A small robot arm's turret turns on its base about a vertical axis, and this hollow neck hangs under the turret's floor to carry the bearings. Measured down from the floor's underside, a thrust bearing of 40.1 mm bore lies at 0 to 5 mm and a 40 x 52 x 7 ball bearing at 8.3 to 15.3 mm. A spring pushes that bearing down with 160 N, which the neck must take through the inner ring (44.2 mm outside). A fixed lip of 48.5 mm bore surrounds the space below, and a fixed plate lies at 18.5 mm. The floor is 5 mm thick with a 22 mm bore, whose top 2 mm a gear reducer's pilot fills; the reducer has four M4 threads on a 32 mm circle. A fixed 19 mm hub stands inside the neck. We need 300 a year for dry indoor use.

Bearing seat, neck and pilot must share one axis, so I turn them in one chucking from free-cutting steel and zinc-plate the piece. The sizes below hold after plating: 5 to 8 µm of zinc adds 0.010 to 0.016 mm to a diameter, as much as the bearing seat's whole grip, so the seat is turned smaller by that much. The ball bearing comes on from above: it passes a 39.95 mm neck, which also guides the thrust bearing, and presses on to a 40.01 mm seat. A 43 mm flange, 2.5 mm thick, carries the 160 N under the inner ring. It stays inside the ring's 44.2 mm and clears the fixed lip by 2.75 mm.

On top, a 21.96 mm pilot enters the floor by 2.5 mm and stops 0.5 mm short of the reducer's. The 19.6 mm bore leaves 0.3 mm round the hub and a 1.2 mm wall in the pilot. Four holes run the full length for M4 screws into the reducer, countersunk from below so that no head stands out. The flange ends 17.8 mm under the floor, 0.7 mm above the fixed plate.

The part in build123d (millimetres):

```python
"""Turret spigot. The ball bearing is pressed on down to its flange, where the wave spring keeps it; its neck guides the thrust bearing.
The flange's underside lies on z = 0 and z points up; the floor's underside is at z = 17.8."""

import math
from build123d import *

EDGE, LEAD = 0.5, 0.3  # edge chamfer, lead-in chamfer
SEAT_GRIP = 0.01  # the seat's diameter over the ball bearing's bore
PILOT_PLAY = 0.04
CLEAR = {2: 2.4, 2.5: 2.9, 3: 3.4, 4: 4.5}
SINK = {3: 6.72, 4: 8.96}  # ISO 10642 heads
FOOT_H = 10
BASE_T = 5
BASE_TOP = FOOT_H + BASE_T
SEAT_T = 4.5
CAP_T = 4
SLEW_BORE = 40
SLEW_W = 7
WAVE_H = 1.8
CAP_LIP_T = 1.5
SPIGOT_FLANGE_D, SPIGOT_FLANGE_T, SPIGOT_NECK_D, SPIGOT_BORE, SPIGOT_PILOT = 43, 2.5, 39.95, 19.6, 2.5
CAP_TOP = BASE_TOP + SEAT_T + CAP_T
SLEW_Z = CAP_TOP - CAP_LIP_T - WAVE_H - SLEW_W
FLOOR_Z = 28.5
PILOT_D = 22
OUTPUT_PCD = 32
LOW = (Align.CENTER, Align.CENTER, Align.MIN)
UNDER = Rot(180, 0, 0)


def polar(radius, angle):
    return radius * math.cos(math.radians(angle)), radius * math.sin(math.radians(angle))


def rims(shape, diameter, *levels):
    """The round edges of a diameter that lie at the given heights."""
    rounds = shape.edges().filter_by(GeomType.CIRCLE)
    return [e for e in rounds if abs(2 * e.radius - diameter) < 1e-3 and any(abs(e.arc_center.Z - z) < 1e-3 for z in levels)]


OUTPUT_SCREWS = [polar(OUTPUT_PCD / 2, 45 + 90 * k) for k in range(4)]

top = SPIGOT_FLANGE_T + FLOOR_Z - SLEW_Z
with BuildPart() as spigot:
    Cylinder(SPIGOT_FLANGE_D / 2, SPIGOT_FLANGE_T, align=LOW)
    Cylinder((SLEW_BORE + SEAT_GRIP) / 2, SPIGOT_FLANGE_T + SLEW_W, align=LOW)
    Cylinder(SPIGOT_NECK_D / 2, top, align=LOW)
    Cylinder((PILOT_D - PILOT_PLAY) / 2, top + SPIGOT_PILOT, align=LOW)
    Hole(SPIGOT_BORE / 2)
    chamfer(rims(spigot, SPIGOT_NECK_D, top), EDGE)
    chamfer(rims(spigot, PILOT_D - PILOT_PLAY, top + SPIGOT_PILOT) + rims(spigot, SPIGOT_BORE, top + SPIGOT_PILOT), LEAD)
    with Locations(*[Pos(*at) * UNDER for at in OUTPUT_SCREWS]):
        CounterSinkHole(CLEAR[4] / 2, SINK[4] / 2, counter_sink_angle=90)

result = spigot.part
```
